Joins a stepper motor to a pump head and guides what slides between. Depths in mm from the motor's face.
- Motor: 42.3 square, M3 holes on 31 square, pilot 22 × 2; a 19.5 rotor nose reaches 7 deep.
- Inside slides an 18 mm coupling, whose far end reaches 35.2. Two opposite 6 mm rollers, 8 to 13 from the axis, travel from depth 24.0 to 11.3. They must not turn, and stop 0.3 beyond each end.
- A quarter turn away, a 6 mm high flag travels with them, reaching 18 out, and 3.5 to one side of its middle and 4.4 to the other. Its switch seats 11.5 from the axis, beam at 26.0, M2 screws 19 apart at 21.5.
- Head: face at 46.5, 18 mm socket 1.6 deep, M3 screws on 19 square.
- Around the 10 mm piston, from the head: lantern ring 15.5 × 4, seal 14 × 3, bush 12 × 4. In use the head is uppermost. Leaks of water-based reagent drain opposite the switch.
- Head pull 340 N; stop force 190 N.
- 2,400 a year; one tool allowed.

At 2,400 a year, with a square flange, a tube and four screw ribs in one piece, a die-cast blank in A380 saves most of the cutting. The parting lies at the flange. The tube has 1° of draft outside, and the bore narrows from 21 to 19.5 mm, still 0.75 mm clear of the coupling all round.

What must be true is milled afterwards. The nose has stepped seats for lantern ring, seal and bush, and a 17.94 mm spigot that centres the head. A lip behind the bush keeps it in.

Two slots, 6.05 mm wide and cut in line, guide the rollers. They are 19.3 mm long, so their ends are the stops. A window 11 mm wide lets the flag out to a flat for the switch.

Two drains, 3 mm wide, open on the side away from the switch: one at the lantern ring, one at the motor's face. The casting is painted against spilt reagent. The milled seats and slots must stay free of paint for their fits: even 0.03 mm of it on each wall would more than fill the slots' 0.05 mm of play. Leaks would meet bare A380 there and corrode it, so after milling the whole part gets a trivalent chromium conversion coat, under 1 µm thick, which the fits can spare. The paint goes on over it, with the seats, slots, spigot, motor's recess, end faces and tapped holes masked: the spigot has only 0.06 mm of play in the head, and the motor's pilot 0.04 mm in its recess.

The part in build123d (millimetres):

```python
"""Pump housing. z = 0 at the motor's face; depths run to -z, so the head is drawn below, and the switch is on +Y. The Z_ constants count from the motor's rear face, 40 above."""

import math
from build123d import *

M2, M3, M4 = 2, 3, 4
CLEAR = {M2: 2.4, M3: 3.4, M4: 4.5}
TAP_DRILL = {M2: 1.6, M3: 2.5, M4: 3.3}
DRILL_POINT = 140
FRAME, CORNER, BOLT_SQUARE = 42.3, 3, 31
PILOT_D = 22
PILOT_H = 2
REAR_CAP = 11
STACK = 17
FRONT_CAP = 12
CAP_DRAFT = 1.5
CAST_FILLET = 0.8
SHAFT_FRONT = 7
LEAD_IN = 0.3
STROKE, OVERTRAVEL = 12.7, 0.3
COUPLING_GAP = 0.7
PIN_DROP = 3.3
ROLLER_D = 6
SLOT_PLAY = 0.05
HOME_LEAD = 1  # the flag breaks the beam this far before home, and the rest is counted in steps
FLAG_H = 6
HOUSING_L, HOUSING_FLANGE, HOUSING_FLOOR, HOUSING_DRAFT = 46.5, 3.5, 10.5, 1
TUBE_D, TUBE_BORE, RIB_D, HEAD_SQUARE = 25, (21, 19.5), 6, 19
BUSH_D = 12
BUSH_ROOM = 4.1
BUSH_LIP = 10.8
GLAND_D, GLAND_H, GLAND_PLAY = 18, 1.5, 0.06
LANTERN_D = 15.5
LANTERN_L = 4
LANTERN_GROOVE = (13.5, 2)
DRAIN_W = 3  # one drain leads from the lantern ring, one from the motor's face, both away from the home switch
SWITCH_Y, SWITCH_SCREW_RISE, SWITCH_PAD, WINDOW_W, WINDOW_R = 11.5, 4.5, (-3.5, 8.5), 11, 2
HEAD_THREAD, HEAD_DRILL, SWITCH_THREAD, SWITCH_DRILL = 7, 9, 4.2, 5
SEAL_D = 14
SEAL_ROOM = 3.2
Z_STATOR = -REAR_CAP - STACK
Z_FRONT = Z_STATOR - FRONT_CAP
Z_SHAFT = Z_FRONT - SHAFT_FRONT
Z_COUPLING = Z_SHAFT - COUPLING_GAP - OVERTRAVEL - STROKE  # its top face, at home
Z_PIN = Z_COUPLING - PIN_DROP
Z_BEAM = Z_PIN - FLAG_H / 2 + HOME_LEAD
TRAVEL = (-OVERTRAVEL, STROKE + OVERTRAVEL)
DRAIN_H = (LANTERN_L + LANTERN_GROOVE[1]) / 2
NOSE_BORES = [(LANTERN_D, LANTERN_L), (SEAL_D, LANTERN_L + SEAL_ROOM), (BUSH_D, LANTERN_L + SEAL_ROOM + BUSH_ROOM)]  # in the housing: diameter, depth from the spigot's end
GUIDE_SLOT = (TRAVEL[1] - TRAVEL[0] + ROLLER_D, ROLLER_D + SLOT_PLAY)
FLAG_WINDOW = (Z_PIN - FLAG_H / 2 + TRAVEL[0] - WINDOW_R - Z_FRONT, Z_PIN + FLAG_H / 2 + TRAVEL[1] + WINDOW_R - Z_FRONT)
UP = (Align.CENTER, Align.CENTER, Align.MIN)
DOWN = (Align.CENTER, Align.CENTER, Align.MAX)


def corners(side, other=None):
    return [(i * side / 2, j * (other or side) / 2) for j in (-1, 1) for i in (-1, 1)]


def slope(degrees):
    return math.tan(math.radians(degrees))


def point_depth(d):
    return d / 2 / slope(DRILL_POINT / 2)


def outline(plane, *points):
    with BuildSketch(plane) as sketch:
        with BuildLine():
            Polyline(*points, close=True)
        make_face()
    return sketch.sketch


def half_section(*points):
    """A section in (radius, z), to be revolved about Z."""
    return outline(Plane.XZ, *points)


def cut_square(z, side, corner):
    with BuildSketch(Plane.XY.offset(z)) as sketch:
        Rectangle(side, side)
        chamfer(sketch.vertices(), corner)
    return sketch.sketch


def block(x, y, z):
    """A box between two values on each axis."""
    return Solid.make_box(x[1] - x[0], y[1] - y[0], z[1] - z[0], Plane((x[0], y[0], z[0])))


def tapped_hole(d, thread, drill_d, depth):
    """A blind tapped hole that runs down from z = 0."""
    with BuildPart() as hole:
        revolve(half_section((0, 0), (d / 2, 0), (d / 2, -thread), (drill_d / 2, -thread), (drill_d / 2, -depth), (0, -depth - point_depth(drill_d))), Axis.Z)
    return hole.part


def facing(at, way):
    return Plane(origin=at, z_dir=way).location


def housing_body(stock=0):
    """The casting's shape: flange, tube and four ribs for the head's screws. stock is metal for milling on both end faces: 0 here, for the finished part, but over 1.5 in the blank, from which the spigot is cut."""
    length = HOUSING_L - HOUSING_FLANGE + stock
    grow, shrink = (HOUSING_L - HOUSING_FLANGE) * slope(HOUSING_DRAFT), stock * slope(HOUSING_DRAFT)
    under, flare = -HOUSING_FLANGE, stock * (TUBE_BORE[0] - TUBE_BORE[1]) / 2 / (HOUSING_L - HOUSING_FLOOR)
    with BuildPart() as body:
        loft([cut_square(stock, FRAME + 2 * stock * slope(CAP_DRAFT), CORNER), cut_square(under, FRAME - 2 * HOUSING_FLANGE * slope(CAP_DRAFT), CORNER - 0.05)])
        with Locations((0, 0, under)):
            Cone(TUBE_D / 2 - shrink, TUBE_D / 2 + grow, length, align=DOWN)
            with Locations(*corners(HEAD_SQUARE)):
                Cone(RIB_D / 2 - shrink, RIB_D / 2 + grow, length, align=DOWN)
        fillet(body.faces().filter_by(Plane.XY).sort_by(Axis.Z)[1].inner_wires()[0].edges(), 0.5)
        with Locations((0, 0, stock)):
            Cone(TUBE_BORE[1] / 2, TUBE_BORE[0] / 2 + flare, HOUSING_L - HOUSING_FLOOR + stock, align=DOWN, mode=Mode.SUBTRACT)
        fillet(body.faces().filter_by(Plane.XY).sort_by(Axis.Z)[1].edges(), CAST_FILLET)
    return body.part


gland, end, recess = (GLAND_D - GLAND_PLAY) / 2, -HOUSING_L - GLAND_H, PILOT_H + 0.5
pin, beam = Z_PIN - Z_FRONT, Z_BEAM - Z_FRONT
with BuildPart() as housing:
    add(housing_body())
    revolve(half_section((0, -HOUSING_L), (gland, -HOUSING_L), (gland, end + LEAD_IN), (gland - LEAD_IN, end), (0, end)), Axis.Z)
    revolve(half_section((0, 0), (PILOT_D / 2 + LEAD_IN, 0), (PILOT_D / 2, -LEAD_IN), (PILOT_D / 2, -recess), (0, -recess)), Axis.Z, mode=Mode.SUBTRACT)
    with Locations((0, 0, end)):
        Cylinder(BUSH_LIP / 2, HOUSING_FLOOR + GLAND_H, align=UP, mode=Mode.SUBTRACT)
    # seats of the lantern ring, the seal and the bush
    mouth = 0
    for d, depth in NOSE_BORES:
        with Locations((0, 0, end + mouth)):
            Cylinder(d / 2, depth - mouth, align=UP, mode=Mode.SUBTRACT)
            Cone(d / 2 + LEAD_IN, d / 2, LEAD_IN, align=UP, mode=Mode.SUBTRACT)
        mouth = depth
    # drains
    for z in ((end, end + DRAIN_H), (-recess, 0)):
        add(block((-DRAIN_W / 2, DRAIN_W / 2), (-FRAME, 0), z), mode=Mode.SUBTRACT)
    with Locations(*corners(BOLT_SQUARE)):
        Hole(CLEAR[M3] / 2, HOUSING_FLANGE)
    with Locations(*[facing((x, y, -HOUSING_L), (0, 0, -1)) for x, y in corners(HEAD_SQUARE)]):
        add(tapped_hole(M3, HEAD_THREAD, TAP_DRILL[M3], HEAD_DRILL), mode=Mode.SUBTRACT)
    # guide slots, whose ends are the hard stops
    with BuildSketch(Plane.YZ):
        with Locations((0, pin + sum(TRAVEL) / 2)):
            SlotOverall(*GUIDE_SLOT, rotation=90)
    extrude(amount=TUBE_D, both=True, mode=Mode.SUBTRACT)
    # window for the flag, and the home switch's seat
    with BuildSketch(Plane.XZ):
        with Locations((0, sum(FLAG_WINDOW) / 2)):
            RectangleRounded(WINDOW_W, FLAG_WINDOW[1] - FLAG_WINDOW[0], WINDOW_R)
    extrude(amount=-TUBE_D, mode=Mode.SUBTRACT)
    add(block((-TUBE_D, TUBE_D), (SWITCH_Y, TUBE_D), [beam + z for z in SWITCH_PAD]), mode=Mode.SUBTRACT)
    with Locations(*[facing((side * HEAD_SQUARE / 2, SWITCH_Y, beam + SWITCH_SCREW_RISE), (0, 1, 0)) for side in (-1, 1)]):
        add(tapped_hole(M2, SWITCH_THREAD, TAP_DRILL[M2], SWITCH_DRILL), mode=Mode.SUBTRACT)

# after milling: trivalent chromium conversion coat all over, then paint with the seats, slots, spigot, motor's recess, end faces and tapped holes masked
result = housing.part
```
